This part joins a servo motor to the machine and holds its front bearing. Take the mounting face as z = 0, with z toward the motor.

- Machine: M8 bolts on a 115 mm circle at 45°, and a recess for a 95 j6 pilot, 3 mm deep.
- Motor housing: front face at z = 10.2, with a 91 mm register 5.5 deep and eight M4 threads on a 102 mm circle, at 30° and 60° in each quadrant. The joint must be sealed, and no screw head (7 × 4 mm) may stand above the mounting face.
- Bearing: 47 mm outside, from z = 9.5 to 23.5, held both ways. It carries 850 N radially.
- Ahead of it, a seat for an optional 20 × 52 × 7 lip seal.
- Potted windings start at z = 25.5 outside radius 30, and at z = 27 inside radius 28.5.

Peak torque is 13.5 N m and the temperature up to 117 °C. We need 8,000 a year.

Pockets on both faces and a deep bearing hub would waste most of a milled block, so at 8,000 a year I die cast it in A380. Functional faces get 0.5 mm of stock for turning.

The bearing sits in a 47.02 mm bore, between a 3 mm lip at z = 23.5 and a circlip groove in front. It goes in from the front and is bonded, so the ring can't creep when the aluminium grows. The 52 mm seal seat lies ahead of the clip.

A front recess and a matching hollow behind leave a 3.3 mm floor. Four diagonal ribs in front and four gussets behind tie the hub to the rim. The 90.94 mm spigot centres the housing and carries an O-ring groove.

Eight edge pockets sink the M4 heads to a seat at z = 5.8, so they end 1.8 mm below the mounting face. The pilot rim is notched beside them. The hub ends at z = 26.5, 0.5 mm short of the resin.

CAD program (CadQuery, mm):

```python
"""Front flange."""

import math
import cadquery as cq

FRAME = 98.3
HALF = FRAME / 2
FLANGE_T = 10.2
STOCK = 0.5  # on the machined faces of the die castings
TIE_R, TIE_HOLE = 51, 4.5
FRONT_TIES = [90 * quarter + angle for quarter in range(4) for angle in (30, 60)]
SPIGOT_D, SPIGOT_BORE, SPIGOT_L = 90.94, 85, 5
GROOVE_W = 2.2
GROOVE_DEPTH = 1.15
GROOVE_AT = 2.4
LEAD_IN = 0.5
BOLT_CIRCLE, BOLT_HOLE = 115, 10
PILOT_D, PILOT_H, PILOT_BORE = 95, 2.7, 84
FLANGE_CORNER, FLANGE_DRAFT = 8, 1.5
BOSS_D, BOSS_H, SEAL_D, SEAL_FLOOR = 59, 2, 52, 5.2
RIB_Z, RIB_ANGLE, POCKET_Z, POCKET_R = 1, 30, 5, 36
STEP_R, STEP_Z = 31.3, -1.4
MARK_R, MARK_D = 36.5, 6
SCREW_SEAT, SCREW_POCKET_R = 5.8, 4.1
NOTCH_R, NOTCH_W, NOTCH_CORNER = 44.2, 13, 2.5
FLANGE_WALL, HUB_D, LIP_D, LIP_T, GUSSET_T = 3.3, 56, 41, 3, 2.6
CHUCKING_D, CHUCKING_L = 54.6, 10  # turned on the hub with the spigot, to hold the flange for its front
CORNER_CORE_R, CORNER_CORE_W, CORNER_CORE_ARC, CORNER_CORE_DEPTH = 47.6, 2.5, 14, 6
CIRCLIP_GROOVE_D = 49.5
CIRCLIP_GROOVE_W = 1.85
FRONT_BEARING, FRONT_BEARING_AT = (20, 28.6, 47, 14), 9.5
FRONT_BORE_D = 47.02  # H7; the ring is bonded against its lip, so that it neither creeps nor shuttles when hot
FRONT_SHOULDER = FRONT_BEARING_AT + FRONT_BEARING[3]


def polar(r, angle):
    return r * math.cos(math.radians(angle)), r * math.sin(math.radians(angle))


def slope(angle):
    return math.tan(math.radians(angle))


def level(z):
    return cq.Workplane("XY", origin=(0, 0, z))


def turned(body, angle):
    return body.rotate((0, 0, 0), (0, 0, 1), angle)


def outline(corners):
    """A closed sketch through (u, v) corners; a third number rounds that corner."""
    anticlockwise = sum(a[0] * b[1] - b[0] * a[1] for a, b in zip(corners, [*corners[1:], corners[0]])) > 0
    points = [cq.Vector(*c[:2]) for c in (corners if anticlockwise else corners[::-1])]
    sketch = cq.Sketch().face(cq.Wire.makePolygon(points, close=True))
    for u, v, radius in (c for c in corners if len(c) == 3):
        sketch.vertices(cq.selectors.NearestToPointSelector((u, v, 0))).fillet(radius).reset()
    return sketch


def spun(corners):
    """A half section through (radius, z) corners, revolved about z."""
    return cq.Workplane("XZ").placeSketch(outline(corners)).revolve(360, (0, 0, 0), (0, 1, 0))


def spigot_line(d, root, way):
    """The outside of a spigot from its root, with the O-ring's groove and a lead-in."""
    r, low = d / 2, d / 2 - GROOVE_DEPTH
    steps = [(r, 0), (r, GROOVE_AT - GROOVE_W / 2), (low, GROOVE_AT - GROOVE_W / 2), (low, GROOVE_AT + GROOVE_W / 2),
             (r, GROOVE_AT + GROOVE_W / 2), (r, SPIGOT_L - LEAD_IN), (r - LEAD_IN, SPIGOT_L)]
    return [(radius, root + way * along) for radius, along in steps]


def screw_pocket(grow=0):
    """A section of a flange screw's pocket at the top edge: steep toward the corner, flared toward the middle."""
    x, y = polar(TIE_R, 60)
    radius = SCREW_POCKET_R + grow
    out, top, flare = x + radius, HALF + 2, slope(42)
    heel = y - radius / slope((90 - 48) / 2)
    shoulder = HALF - 2.2 - grow * slope(45 / 2)
    return outline([(out, heel, radius), (out, shoulder, 3 - grow), (out + top - shoulder, top), (out - (top - heel) * flare, top)])


def rib_outline(inner, outer, inset=0):
    half = slope(RIB_ANGLE / 2)
    return outline([(inner, inset - inner * half, 1), (outer, inset - outer * half, 1), (outer, outer * half - inset, 1), (inner, inner * half - inset, 1)])


def corner_core(width):
    """An arc-shaped slot across the first corner."""
    inner, outer = CORNER_CORE_R - width / 2, CORNER_CORE_R + width / 2
    start, end = 45 - CORNER_CORE_ARC / 2, 45 + CORNER_CORE_ARC / 2
    slot = (
        cq.Workplane("XY")
        .moveTo(*polar(outer, start))
        .threePointArc(polar(outer, 45), polar(outer, end))
        .tangentArcPoint(polar(inner, end), relative=False)
        .threePointArc(polar(inner, 45), polar(inner, start))
        .tangentArcPoint(polar(outer, start), relative=False)
        .close()
    )
    return cq.Sketch().face(slot.val())


def flange_casting():
    front, back, floor = -PILOT_H - STOCK, FLANGE_T + STOCK, POCKET_Z + FLANGE_WALL
    spigot_end, hub_end, boss = back + SPIGOT_L, FRONT_SHOULDER + LIP_T, -BOSS_H - STOCK

    # four gussets stay between hub and spigot
    gussets = (
        level(RIB_Z)
        .polarArray((HUB_D + SPIGOT_BORE) / 4, 0, 360, 4)
        .rect((SPIGOT_BORE - HUB_D) / 2 + 4, GUSSET_T + 1)
        .extrude(spigot_end - RIB_Z - 1.5, taper=3)
    )
    hollow = spun([(HUB_D / 2, spigot_end), (HUB_D / 2 + 0.5, floor, 1), (POCKET_R + 1.2, floor, 2),
                   (SPIGOT_BORE / 2 - 0.4, RIB_Z + 2.4, 0.8), (SPIGOT_BORE / 2, spigot_end)]).cut(gussets)

    # it steps up at the boss
    rib = (
        level(POCKET_Z + 0.5)
        .placeSketch(rib_outline(27.5, 43.5, -0.4))
        .extrude(STEP_Z - POCKET_Z - 0.5, taper=5)
        .cut(spun([(STEP_R - 0.1, STEP_Z - 0.5), (STEP_R + 0.5, RIB_Z, 0.5), (HALF, RIB_Z), (HALF, STEP_Z - 0.5)]))
    )

    casting = (
        level(back)
        .placeSketch(cq.Sketch().rect(FRAME, FRAME).vertices().fillet(FLANGE_CORNER).reset())
        .extrude(-back - STOCK, taper=FLANGE_DRAFT)
    )
    # pilot rim, spigot and bearing hub
    casting = casting.union(spun([
        (0, front), (PILOT_D / 2 + 0.4, front), (PILOT_D / 2 + 0.6, 0), (SPIGOT_D / 2 + 0.7, back - 1), (SPIGOT_D / 2 + 0.4, spigot_end),
        (HUB_D / 2 + 0.4, spigot_end), (HUB_D / 2, spigot_end), (HUB_D / 2 - 0.4, hub_end), (0, hub_end)]))
    # recess in the face, with four broad ribs on the diagonals
    casting = casting.cut(spun([
        (0, front), (0, boss), (BOSS_D / 2, boss), (BOSS_D / 2 + 0.5, POCKET_Z, 1), (POCKET_R, POCKET_Z, 2),
        (PILOT_BORE / 2 - 0.4, RIB_Z - 0.6, 1), (PILOT_BORE / 2, front)]))
    for quarter in range(4):
        casting = casting.union(turned(rib, 45 + 90 * quarter))
    casting = casting.cut(level(RIB_Z).polarArray(MARK_R, 45, 360, 4).circle(MARK_D / 2).extrude(0.2))

    # hollow back that follows the recess, and cored corners
    casting = casting.cut(hollow)
    rib_core = level(floor + 0.5).placeSketch(rib_outline(30, 40, FLANGE_WALL)).extrude(RIB_Z - POCKET_Z - 0.5, taper=5)
    core_end = corner_core(CORNER_CORE_W - 2 * CORNER_CORE_DEPTH * slope(3))
    core = (
        level(back)
        .placeSketch(corner_core(CORNER_CORE_W), core_end.moved(cq.Location(cq.Vector(0, 0, -CORNER_CORE_DEPTH))))
        .loft(ruled=True)
    )
    for quarter in range(4):
        casting = casting.cut(turned(rib_core, 45 + 90 * quarter)).cut(turned(core, 90 * quarter))

    # cored bore and screw pockets
    seat = FRONT_BORE_D / 2
    casting = casting.cut(spun([
        (0, front), (SEAL_D / 2 - 0.25, front), (SEAL_D / 2 - 0.75, SEAL_FLOOR - STOCK, 0.8), (seat - 0.25, SEAL_FLOOR - STOCK),
        (seat - 1, FRONT_SHOULDER - STOCK, 0.8), (LIP_D / 2, FRONT_SHOULDER - STOCK), (LIP_D / 2 + 0.3, hub_end), (0, hub_end)]))
    depth = SCREW_SEAT - front + 0.5
    pocket = (
        level(SCREW_SEAT)
        .placeSketch(screw_pocket(), screw_pocket(depth * slope(3.5)).moved(cq.Location(cq.Vector(0, 0, -depth))))
        .loft(ruled=True)
    )
    for quarter in range(4):
        for side in (pocket, pocket.mirror("YZ")):
            casting = casting.cut(turned(side, 90 * quarter))
    return casting


seat, groove_at = FRONT_BORE_D / 2, FRONT_BEARING_AT - CIRCLIP_GROOVE_W
flange = flange_casting()
# mounting face, pilot, seal seat, circlip groove and bearing seat
flange = flange.cut(spun([
    (0, -10), (FRAME, -10), (FRAME, 0), (PILOT_D / 2, 0), (PILOT_D / 2, 0.3 - PILOT_H), (PILOT_D / 2 - 0.3, -PILOT_H), (POCKET_R, -PILOT_H), (POCKET_R, -BOSS_H),
    (SEAL_D / 2 + 0.3, -BOSS_H), (SEAL_D / 2, 0.5 - BOSS_H), (SEAL_D / 2, SEAL_FLOOR), (seat + LEAD_IN, SEAL_FLOOR), (seat, SEAL_FLOOR + LEAD_IN), (seat, groove_at),
    (CIRCLIP_GROOVE_D / 2, groove_at), (CIRCLIP_GROOVE_D / 2, FRONT_BEARING_AT), (seat, FRONT_BEARING_AT), (seat, FRONT_SHOULDER), (0, FRONT_SHOULDER)]))
# joint face, spigot and chucking diameter
end, hub_end = FLANGE_T + SPIGOT_L, FRONT_SHOULDER + LIP_T
flange = flange.cut(spun([
    (CHUCKING_D / 2, hub_end - CHUCKING_L), (HUB_D / 2 + 1, hub_end - CHUCKING_L), (HUB_D / 2 + 1, hub_end), (CHUCKING_D / 2, hub_end)]))
flange = flange.cut(spun([
    (FRAME, FLANGE_T), *spigot_line(SPIGOT_D, FLANGE_T, 1), (POCKET_R, end), (POCKET_R, end + 5), (FRAME, end + 5)]))

notch = (
    cq.Workplane("XY")
    .box(8, NOTCH_W, PILOT_H, centered=(True, True, False))
    .edges("|Z")
    .fillet(NOTCH_CORNER)
    .translate((NOTCH_R + 4, 0, -PILOT_H))
)
for angle in FRONT_TIES:
    flange = flange.cut(turned(notch, angle))

bolt_holes = level(-10).polarArray(BOLT_CIRCLE / 2, 45, 360, 4).circle(BOLT_HOLE / 2).extrude(40)
tie_holes = level(-10).pushPoints([polar(TIE_R, angle) for angle in FRONT_TIES]).circle(TIE_HOLE / 2).extrude(40)
flange = flange.cut(bolt_holes).cut(tie_holes)

result = flange
```
